This is the roof of a robot's head. It closes the space over a lidar and comes off when the sensor is serviced.

Datum: the top of the shelf that the lidar stands on, on the neck's axis; y runs backward.
- The shelf is 3 mm thick, with 3.4 mm holes at (±46, 30) for screws from below.
- The lidar's body is 65 mm square, centred at y = 5, and 30 mm high.
- The head's side wall ends 44 mm above the shelf. Its rim there is about 134 mm wide, reaches 56 mm back, and is open at the front, at y = -36, where the face plate closes it.
- The roof should continue the wall's curve with an even, narrow seam.
- Nothing to carry but knocks; no screws visible from outside.
- Dry indoors, painted; 60 a year.

Screws from below mean the roof needs something that reaches down to the shelf. Two 8 mm posts do that, 44 mm past the rim, and they clear the lidar's sides by 9.5 mm. Each has a 2.3 mm pilot hole, 9 mm deep, for a 2.9 mm thread-forming screw; a 9.5 mm screw bites 6.5 mm.

The posts also set the height. The roof stands on them, and its rim is drawn 0.3 mm above the wall, so that the seam doesn't depend on two painted edges meeting. The same 0.3 mm is left toward the face plate. Sintering holds only about ±0.3 mm on the posts and as much on the wall, which can close the seam or double it. So the roof is tried on before painting, and its rim or the posts' feet are filed until the seam is an even 0.3 mm.

The shell is domed to 66 mm above the shelf, with walls of 2.4 mm at the sides and about 4 mm at the top. It is laser-sintered in PA12: long posts inside a thin dome would mark a moulded surface with sinks, and 60 a year don't call for a mould.

CAD program (FreeCAD, mm):

```python
"""Head crown. The top of the lidar's shelf is at z = 546; x and y are measured from the neck's axis."""

import math
import FreeCAD as App
import Part
from FreeCAD import Vector

WALL, SEAM = 2.4, 0.3  # covers
FAR = 700  # beyond any piece


def sin(degrees):
    return math.sin(math.radians(degrees))


def cos(degrees):
    return math.cos(math.radians(degrees))


def oval(u0, u1, v0, v1, n, level, count=20):
    """A closed curve in that box; n is 2 for an ellipse, 6 for nearly a rectangle."""
    a, b = (u1 - u0) / 2, (v1 - v0) / 2
    turns = [360 * (k + 1.5) / count for k in range(count)]
    reach = [(abs(cos(t)) ** n + abs(sin(t)) ** n) ** (-1 / n) for t in turns]
    points = [Vector(u0 + a + a * r * cos(t), v0 + b + b * r * sin(t), level) for t, r in zip(turns, reach)]
    curve = Part.BSplineCurve()
    curve.interpolate(Points=points, PeriodicFlag=True, Parameters=[float(k) for k in range(count + 1)])
    return Part.Wire([curve.toShape()])


def even(rows, count):
    """Rows at even steps, on curves that pass through the given ones and never overshoot them."""
    steps = [math.hypot(b[0] - a[0], max(abs(v - u) for u, v in zip(a[1:5], b[1:5]))) for a, b in zip(rows, rows[1:])]
    rates = [[(v - u) / h for u, v in zip(a, b)] for a, b, h in zip(rows, rows[1:], steps)]
    slopes = [rates[0], *([2 * p * q / (p + q) if p * q > 0 else 0 for p, q in zip(a, b)] for a, b in zip(rates, rates[1:])), rates[-1]]
    run, out = [0], []
    for h in steps:
        run.append(run[-1] + h)
    for i in range(count):
        s = run[-1] * i / (count - 1)
        k = min(sum(r <= s for r in run) - 1, len(steps) - 1)
        t, h = (s - run[k]) / steps[k], steps[k]
        out.append([(1 + 2 * t) * (1 - t) ** 2 * a + t * (1 - t) ** 2 * h * p + t * t * (3 - 2 * t) * b + t * t * (t - 1) * h * q
                    for a, b, p, q in zip(rows[k], rows[k + 1], slopes[k], slopes[k + 1])])
    return out


def lofted(rows, wall=0, ends=(0, 0), count=10):
    """A smooth body through rows (level, u0, u1, v0, v1, n). With a wall it is the room inside; ends move its first and last level inward."""
    def lean(k, i):
        a, b = rows[max(k - 1, 0)], rows[min(k + 1, len(rows) - 1)]
        return min(math.hypot(1, (b[i] - a[i]) / (b[0] - a[0])), 3)
    inner = [[r[0], *(r[i] + wall * lean(k, i) * (1 if i % 2 else -1) for i in range(1, 5)), r[5]] for k, r in enumerate(rows)]
    inner[0][0] += ends[0]
    inner[-1][0] -= ends[1]
    points = 4 * min(round(max(r[5] for r in rows)) + 2, 9)
    return Part.makeLoft([oval(*r[1:], r[0], points) for r in even(inner, count)], True, False, False, 8)


HEAD = [(432, -26, 26, -36, 26, 2.2), (438, -42, 42, -57, 44, 2.6), (452, -56, 56, -68, 58, 3.2), (478, -66, 66, -69, 68, 4), (510, -72, 72, -66, 73, 4.6), (545, -75, 75, -68, 75, 4.6),
        (570, -74, 74, -72, 69, 4.4), (588, -68, 68, -69, 58, 3.6), (601, -56, 56, -59, 43, 3), (609, -36, 36, -42, 25, 2.6), (612, -14, 14, -18, 8, 2.2)]


def head_body(wall=0):
    return lofted(HEAD[:-1] if wall else HEAD, wall, (wall, wall / 2), count=18)


def pilots(places, depth=9):
    return [Part.makeCylinder(2.3 / 2, depth, place) for place in places]  # for 2.9 thread-forming screws


CEILING = 546
CROWN_SEAM = 590
FACE_SEAM = -36
CROWN_SCREWS = [Vector(46, 30, CEILING), Vector(-46, 30, CEILING)]


def make_head_crown():
    keep = Part.makeBox(2 * FAR, FAR, FAR, Vector(-FAR, FACE_SEAM + SEAM, CROWN_SEAM + SEAM))
    crown = head_body().common(keep).cut(head_body(WALL))
    room = head_body(WALL / 2)
    posts = [Part.makeCylinder(8 / 2, 620 - CEILING, spot).common(room) for spot in CROWN_SCREWS]
    return crown.fuse(posts).cut(pilots(CROWN_SCREWS))


result = make_head_crown()
Part.show(result)
```
